Under the openwork cover of a toy's tail sits a coloured inner body that also keeps two loose joints together. Everything is measured from the tail's upright pivot axis, at floor level. A knuckle with a sleeve 6.4 mm across turns on that axis, 20 degrees each way; its top is 26.2 mm up, and it must not climb off its pin. Ribs of the base run forward from the roller past this axis, up to 13.5 mm high and 9.1 mm to each side. A roller 18 mm across and 14 mm wide runs on a 2 x 22 mm steel axle, 13.6 mm behind and 9 mm up, in seats that are open above. Screws pass 7.2 mm behind, 13.2 mm to each side, between a base face at 9 mm and cover bosses at 11 mm. The cover's ridge passes 28.9 mm up at 13 mm behind. A hand pressing on the tail can push each axle end up with 66 N. We need 200,000 a year.

Roller and knuckle both need something above them, so a single hood covers the two. It is a dome with 1.2 mm walls, open in front where the knuckle swings and the base's ribs pass. Acetal suits it because the knuckle and the steel axle may rub on it.

Ears 2 mm thick fill the gap between base and cover bosses, so the tail's own screws clamp the hood. Half bores in the ears close the axle's seats from above. A small rib under the nose ends 0.2 mm over the knuckle and keeps it on its pin.

The screws stand 6.4 mm ahead of the axle, so a hard press also tries to tip the hood. Its side walls stiffen the ears, but this case is to be tested.

The dome draws straight off its core, and the gate is on the hidden rear rim.

The part in FreeCAD (millimetres):

```python
"""Tail core."""

import math
import FreeCAD as App
import Part
from FreeCAD import Vector

DRAFT = 0.75
SHUT_OFF = 3
SLOPE, LEAN = math.tan(math.radians(DRAFT)), math.tan(math.radians(SHUT_OFF))
SCREW_WAY = 2.3
BOSS = 4.2
PIN_SEAT = 2.1
LINK_SCREW = (-12, 13.2)
ROLLER_X = -13.6
ROLLER_D = 18
AXLE_LENGTH = 22
DECK, EAR = ROLLER_D / 2, 2
CORE_ROWS = [(-25.5, 6, 18, 2.2), (-23, 9.4, 23, 2.2), (-20, 10.7, 25.8, 2.2), (-15.5, 11.2, 27.4, 2.2), (-10, 11.2, 28.1, 2.2), (-5, 11.2, 28.2, 2.2), (0.5, 11.2, 28.2, 2.2)]
CORE_PLAN = [(-0.4, 2.4), (-3.2, 4.4), (-5, 12.5), (-24.7, 12.5)]
CORE_WALL = 1.2
KNUCKLE_TOP = 26.2
TAIL_SCREW = (-7.2, LINK_SCREW[1])


def sides(points):
    """The left half of an outline, and its right half."""
    return [*points, *((p[0], -p[1], *p[2:]) for p in reversed(points) if p[1])]


def inset(outline, by):
    corners = [Vector(*p) for p in outline]
    edges = list(zip(corners, corners[1:] + corners[:1]))
    turn = math.copysign(1, sum(a.cross(b).z for a, b in edges))
    inward = [Vector(0, 0, turn).cross(b - a).normalize() for a, b in edges]
    moved = [p + (m + n) * (by / (1 + m.dot(n))) for p, m, n in zip(corners, inward[-1:] + inward, inward)]
    return [(p.x, p.y) for p in moved]


def tiers(outline, *levels):
    """A solid through the outline, drawn in by so much at each (z, by)."""
    wires = []
    for z, by in levels:
        points = [Vector(x, y, z) for x, y in inset(outline, by)]
        wires.append(Part.makePolygon(points + points[:1]))
    return Part.makeLoft(wires, True, True)


def pad(outline, root, tip, slope=SLOPE):
    """A drafted prism that has the outline at its tip."""
    return tiers(outline, (root, -abs(tip - root) * slope), (tip, 0))


def rib(x0, x1, y0, y1, root, tip, slope=SLOPE):
    return pad([(x0, y0), (x1, y0), (x1, y1), (x0, y1)], root, tip, slope)


def block(x0, x1, y0, y1, z0, z1):
    return Part.makeBox(x1 - x0, y1 - y0, z1 - z0, Vector(x0, y0, z0))


def cross_rod(x, z, length, d):
    return Part.makeCylinder(d / 2, length, Vector(x, -length / 2, z), Vector(0, 1, 0))


def across(profile, y0, y1):
    """A side profile of (x, z), drawn across from y0 to y1."""
    points = [Vector(x, y0, z) for x, z in profile]
    return Part.Face(Part.makePolygon(points + points[:1])).extrude(Vector(0, y1 - y0, 0))


def seat(x, z, length, d, mouth=1):
    """A half bore for a cross shaft, which flares toward its mouth: 1 is up, -1 down."""
    flare = [(x + k * (d / 2 + by), z - mouth * depth) for k in (1, -1) for by, depth in ((-0.25, 0.55), (0.3, 0))[::k]]
    return cross_rod(x, z, length, d).fuse(across(flare, -length / 2, length / 2))


def spline(points, first, last):
    """A cubic spline with evenly spaced knots at the points, and the given derivatives at its ends."""
    n = len(points) - 1
    poles = [points[0], points[0] + first * (1 / 3), *points[1:-1], points[-1] - last * (1 / 3), points[-1]]
    # solve for the inner poles by relaxation
    for _ in range(50):
        for k in range(1, n):
            before = 1 / 4 if k == 1 else 1 / 6
            after = 1 / 4 if k == n - 1 else 1 / 6
            poles[k + 1] = (points[k] - poles[k] * before - poles[k + 2] * after) * (1 / (1 - before - after))
    curve = Part.BSplineCurve()
    curve.buildFromPolesMultsKnots(poles, [4] + [1] * (n - 1) + [4], [float(k) for k in range(n + 1)], False, 3)
    return curve


def arch(x, half, foot, top, fullness):
    """A section of a dome, which leans in from its foot by about 3 degrees."""
    high, lean = top - foot, 0.05 * (top - foot)
    turns = [k * math.pi / 200 for k in range(201)]
    rises = [abs(math.sin(t)) ** (2 / fullness) if 0 < k < 200 else 0 for k, t in enumerate(turns)]
    fine = [Vector(x, (half - lean * r) * math.copysign(abs(math.cos(t)) ** (2 / fullness), math.cos(t)), foot + high * r) for t, r in zip(turns, rises)]
    run = [0]
    for a, b in zip(fine, fine[1:]):
        run.append(run[-1] + (b - a).Length)
    points = [fine[0]]
    for k in range(1, 12):
        s = run[-1] * k / 12
        i = sum(r <= s for r in run) - 1
        points.append(fine[i] + (fine[i + 1] - fine[i]) * ((s - run[i]) / (run[i + 1] - run[i])))
    points.append(fine[-1])
    ways = [Vector(0, -lean, way * high).normalize() * (run[-1] / 12) for way in (1, -1)]
    return Part.Wire([spline(points, *ways).toShape(), Part.LineSegment(fine[-1], fine[0]).toShape()])


def dome(rows, foot, wall=0):
    """A smooth dome along x; with wall, the room inside it, which reaches 1 below its foot."""
    sections = []
    for k, (x, half, top, fullness) in enumerate(rows):
        a, b = rows[max(k - 1, 0)], rows[min(k + 1, len(rows) - 1)]
        less = [wall * math.hypot(1, (b[i] - a[i]) / (b[0] - a[0])) for i in (1, 2)]
        sections.append(arch(x, half - less[0], foot - (wall > 0), top - less[1], fullness))
    return Part.makeLoft(sections, True, False, False, 8)


def core_room(wall):
    plan = tiers(sides(CORE_PLAN), (DECK - 2, wall), (30, wall + 23 * SLOPE))
    room = plan.fuse([rib(-8, 5, -3.4, 3.4, DECK - 2, 30, LEAN), block(-9, 5, -14, 14, DECK - 2, 15.6)])
    return dome(CORE_ROWS, DECK, wall).common(room)


screw = TAIL_SCREW

x, y = screw
part = dome(CORE_ROWS, DECK).common(tiers(sides(CORE_PLAN), (DECK - 1, 0), (30, 22 * SLOPE)))

outline = [(ROLLER_X - 2.6, 9), (x + BOSS / 2, 9), (x + BOSS / 2, y - 0.4), (ROLLER_X - 2, y - 0.4), (ROLLER_X - 2.6, y - 1)]
corners = [Vector(px, py, DECK) for px, py in outline]
ear = Part.Face(Part.makePolygon(corners + corners[:1])).extrude(Vector(0, 0, EAR))
ear = ear.fuse(Part.makeCylinder(BOSS / 2, EAR, Vector(x, y, DECK)))
ear = ear.cut(Part.makeCylinder(SCREW_WAY / 2, EAR, Vector(x, y, DECK))).removeSplitter()
part = part.fuse([ear, ear.mirror(Vector(0, 0, 0), Vector(0, 1, 0))]).removeSplitter()

part = part.cut([core_room(CORE_WALL), seat(ROLLER_X, DECK, AXLE_LENGTH + 0.3, PIN_SEAT, -1)]).removeSplitter()
part = part.fuse(rib(-2.8, -0.9, -1.6, 1.6, KNUCKLE_TOP + 1.2, KNUCKLE_TOP + 0.2)).removeSplitter()

result = part
Part.show(result)
```
